The cabinet of our measuring station needs a lid in one piece. Origin: middle of the cabinet, on the floor; the operator stands at -y.

It rests on a steel deck at z = 850 (x ±800, y ±160). Through it pass the robot's foot, Ø200 at x = -586; a turntable hub, Ø116 at x = 620; and a snap bush for a 40 mm hole at (-576, 265). At the back it laps over a panel whose outside is at y = 358.5, and is screwed to a rail at z = 810, x = ±380 and ±880, with 4.2 mm screws that also earth it. In front it comes down to z = 655, flush with the sheet below at y = -415. An emergency stop (hole 22.3) at x = -900 and a start button (22.2) at x = -770 must face the operator. End trims begin at x = ±967. A 1.5 mm end sheet, made separately, is welded into each end of the lid, flush with its edge, to close and stiffen it.

Load: people lean on it. 150 a year.

A lid 1,930 mm long with a few straight folds is brake work, so I use 1.5 mm DC01, laser cut and bent, and powder coated once the end sheets are welded in.

The top is flat from y = -320 to 320. In front it slopes down at about 42°, and the two buttons sit in the middle of that slope, where the operator sees and reaches them. Below it an apron drops to z = 655 and turns in by 18 mm, which stiffens the long edge. At the back a short slope leads to a 40 mm flange that laps the panel. Opened out, the sheet is just under 980 mm wide, so it comes from a 1,000 × 2,000 sheet.

The hole for the foot is Ø205, 2.5 mm clear all round; the hub's is Ø130. Screw holes are 5.5 mm for the 4.2 mm screws and left bare of paint, for earthing. The sheet's outer edges are broken by 0.3 mm, as hands touch them.

The part in FreeCAD (millimetres):

```python
"""Top cover."""

import math
import FreeCAD as App
import Part
from FreeCAD import Vector

DECK_Z = 850  # the arm's mounting face above the floor
ARM_X, TABLE_X = -586, 620  # J1 and the turntable, from the cabinet's middle
SINK = 0.2  # each drilled cut starts this far above the face
FOOT_D = 200
SHEET, BEND = 1.5, 2
RETURN = 18
EDGE_BREAK = 0.3  # the outer sheets' cut edges are deburred on both sides
TUBE = 40


class CABINET:
    half = 965
    front, back = -415, 360
    top, flat = DECK_Z + SHEET, 320
    slope_z, apron_z = 765, 655
    back_z, lap_z = 835, 795


class DECK:
    thick, bore = 20, 130


TRIM_PLAY = 2.5  # between the welded frame and the end trims, all round


class FRAME:
    top = DECK_Z - DECK.thick
    holes = (380, 880)


class PANEL_SCREW:
    clear = 5.5


class END_PORT:
    hole = 40


class TOP_PORT:
    x, y = ARM_X + 10, 265


class STOP:
    x, hole = -900, 22.3


class START:  # start and reset
    x, hole = -770, 22.2


UP, TO_BACK = Vector(0, 0, 1), Vector(0, 1, 0)


def drill(at, outward, d, depth):
    """Cutter for a hole right through a sheet, from its outer face."""
    return Part.makeCylinder(d / 2, depth + 2 * SINK, at + outward * SINK, outward * -1)


def folded(corners, thick=SHEET, bend=BEND):
    """Section of a bent sheet. corners: its outer face, with the metal to the right of the way they run."""
    points = [Vector(0, y, z) for y, z in corners]
    ways = [(b - a).normalize() for a, b in zip(points, points[1:])]
    inward = [Vector(0, w.z, -w.y) for w in ways]
    sides, starts, ends = [], [], []
    for depth, r in ((0, bend + thick), (thick, bend)):
        side = []
        start = points[0] + inward[0] * depth
        starts.append(start)
        for p, a, b in zip(points[1:-1], inward, inward[1:]):
            centre = p + (a + b) * ((bend + thick) / (1 + a.dot(b)))
            first, last = centre - a * r, centre - b * r
            middle = centre - (a + b).normalize() * r
            side.append(Part.LineSegment(start, first).toShape())
            side.append(Part.Arc(first, middle, last).toShape())
            start = last
        end = points[-1] + inward[-1] * depth
        ends.append(end)
        side.append(Part.LineSegment(start, end).toShape())
        sides.append(side)
    outer, inner = sides
    end_cap = Part.LineSegment(ends[0], ends[1]).toShape()
    start_cap = Part.LineSegment(starts[1], starts[0]).toShape()
    return Part.Face(Part.Wire(outer + [end_cap] + inner[::-1] + [start_cap]))


def break_edges(sheet):
    """Both sides of every cut edge so far. The holes follow, and stay square."""
    across = [edge for edge in sheet.Edges if abs(edge.Length - SHEET) < 1e-4]
    cut = [face for face in sheet.Faces if any(edge.isSame(a) for edge in face.Edges for a in across)]
    return sheet.makeChamfer(EDGE_BREAK, [edge for face in cut for edge in face.Edges if not any(edge.isSame(a) for a in across)])


C = CABINET
TOP_FOLDS = [(C.front + RETURN, C.apron_z), (C.front, C.apron_z), (C.front, C.slope_z), (-C.flat, C.top), (C.flat, C.top), (C.back, C.back_z), (C.back, C.lap_z)]
RAIL_X = [side * x for x in FRAME.holes for side in (-1, 1)]
TOP_RAIL_Z = FRAME.top - TUBE / 2
SLOPE = math.atan2(C.top - C.slope_z, -C.flat - C.front)
SLOPE_OUT = Vector(0, -math.sin(SLOPE), math.cos(SLOPE))
STOP_PLACE, START_PLACE = (Vector(x, (C.front - C.flat) / 2, (C.slope_z + C.top) / 2) for x in (STOP.x, START.x))
TOP_HOLES = [(ARM_X, 0, FOOT_D + 2 * TRIM_PLAY), (TABLE_X, 0, DECK.bore), (TOP_PORT.x, TOP_PORT.y, END_PORT.hole)]

section = folded(TOP_FOLDS)
section.translate(Vector(-C.half, 0, 0))
part = break_edges(section.extrude(Vector(2 * C.half, 0, 0)))

holes = [drill(Vector(x, y, C.top), UP, d, SHEET) for x, y, d in TOP_HOLES]
holes.append(drill(STOP_PLACE, SLOPE_OUT, STOP.hole, SHEET))
holes.append(drill(START_PLACE, SLOPE_OUT, START.hole, SHEET))
holes += [drill(Vector(x, C.back, TOP_RAIL_Z), TO_BACK, PANEL_SCREW.clear, SHEET) for x in RAIL_X]
for hole in holes:
    part = part.cut(hole)

result = part
Part.show(result)
```
